- Top of an outdoor meter cabinet: sheds rain, holds the covers' top edges, and carries a conduit hub. 2,000 a year.
- Datum: x from the case's centreline, z forward from the inside of its back, depths down from the roof's top.
- Case: 1348 wide. Its back's outer face is at z = -1.5, top edge 6 down. Fixing tabs on both sides, z = 40 to 110, 1.5 down.
- Two wall bosses behind the back, 38 across, at x = ±643, 40 down. The building's wall is at z = -5.5.
- Removable covers: front faces at z = 150.5, top edges 10 down (one is 4 down). They swing out at the foot; those 10 down can drop only 6 mm to come free.
- Hub at x = 83, z = 72: 94 mm opening, four M6 screws at ±50 mm both ways, tightened from above. Rain must not run in.
- People may pry at the front edge.
- Spot welded under the roof: a rail along the front edge, just behind the covers and reaching 25 down, and five ties at x = -462, -252, -42, 218 and 428, each screwed to an upright of the case.

Rain and the covers' small drop set the edges. The roof is one 1.5 mm galvanised sheet, punched and embossed on a turret, folded on a brake, spot welded to the tabs and powder coated.

It is 1360 mm wide, so its side lips hang 4.5 mm outside the case. The front lip is 15 mm deep and 2 mm in front of the covers. It laps most of them by 5 mm, inside the 6 mm they can drop. The rail behind the covers stops rain that is driven over them. It also stiffens the front edge against prying, and the ties hold that edge down at most 260 mm apart.

The back edge folds down outside the case's back. Over the middle 1240 mm it reaches 21 mm down, a 15 mm lap, and stops 4 mm short of the wall bosses.

The hub opening stands on a ring raised 4 mm, above water lying on the roof. Each screw has a clinch-nut hole in its own boss, 3.7 mm high. That is lower than the ring, so the screws pull the hub onto the ring first. The lips end short of the corners, which leaves relief for the brake.

The model, in CadQuery:

```python
"""Roof. Its top lies at y = 0."""

import cadquery as cq

WIDTH = 1348
DEPTH = 152
SHEET = 1.5
BEND = 2
PLAY = 0.3
CORNER = BEND + SHEET
FACE_H = DEPTH - SHEET
EAVE, ROOF_LIP, ROOF_GAP, ROOF_LAP, ROOF_LAP_W = 6, 15, 2, 21, 1240
PLAIN_W, LINE_W, BYPASS_W, GAP = 204, 254, 248, 6
COVER_W = [PLAIN_W, PLAIN_W, PLAIN_W, LINE_W, PLAIN_W, BYPASS_W]
BAY_X = [sum(COVER_W[:k]) + k * GAP + (w - WIDTH) / 2 for k, w in enumerate(COVER_W)]
LINE_X = BAY_X[3]
CLINCH_HOLE = 8.7
HUB_H = 72
HUB_HOLE = 94
HUB_BOSS = 100
HUB_RISE = 4
HUB_PITCH = 100
NUT_BOSS, NUT_RISE = 14, HUB_RISE - PLAY  # lower than the hub's boss, so that the screws press the hub onto that
HUB_SCREWS = [(LINE_X + a * HUB_PITCH / 2, HUB_H + b * HUB_PITCH / 2) for a in (-1, 1) for b in (-1, 1)]


def block(half_width, top, start, end, edges, r):
    """A block from the lips' lower edge up to top, with two rounded upper edges."""
    return (
        cq.Workplane("XY")
        .box(2 * half_width, top + ROOF_LIP, end - start, centered=(True, False, False))
        .translate((0, -ROOF_LIP, start))
        .edges(edges)
        .fillet(r)
    )


def holes(d, places):
    return cq.Workplane("XZ").pushPoints(places).circle(d / 2).extrude(WIDTH, both=True)


def embosses(body, d, rise, places):
    cone = cq.Solid.makeCone(d / 2 + rise, d / 2, rise)
    bosses = cq.Workplane("ZX").pushPoints(places).eachpoint(lambda loc: cone.moved(loc), True)
    return body.union(bosses).cut(bosses.translate((0, -SHEET, 0)))


side, back, front = WIDTH / 2 + EAVE, -2 * SHEET, FACE_H + ROOF_GAP + SHEET
reach = side - CORNER - 1

# back and front lips
roof = block(reach, 0, back, front, "|X and >Y", CORNER).cut(
    block(reach, -SHEET, back + SHEET, front - SHEET, "|X and >Y", BEND)
)

# side lips
low, high = back + CORNER + 1, front - CORNER - 1
roof = roof.union(
    block(side, 0, low, high, "|Z and >Y", CORNER).cut(
        block(side - SHEET, -SHEET, low, high, "|Z and >Y", BEND)
    )
)

# lap below the back lip
roof = roof.union(
    cq.Workplane("XY", origin=(0, -(ROOF_LAP + ROOF_LIP) / 2, back))
    .rect(ROOF_LAP_W, ROOF_LAP - ROOF_LIP)
    .extrude(SHEET)
)

roof = embosses(roof, HUB_BOSS, HUB_RISE, [(HUB_H, LINE_X)])
roof = embosses(roof, NUT_BOSS, NUT_RISE, [(h, x) for x, h in HUB_SCREWS])  # the nuts are pressed in from below
roof = roof.cut(holes(HUB_HOLE, [(LINE_X, HUB_H)]))
roof = roof.cut(holes(CLINCH_HOLE, HUB_SCREWS))

result = roof
```
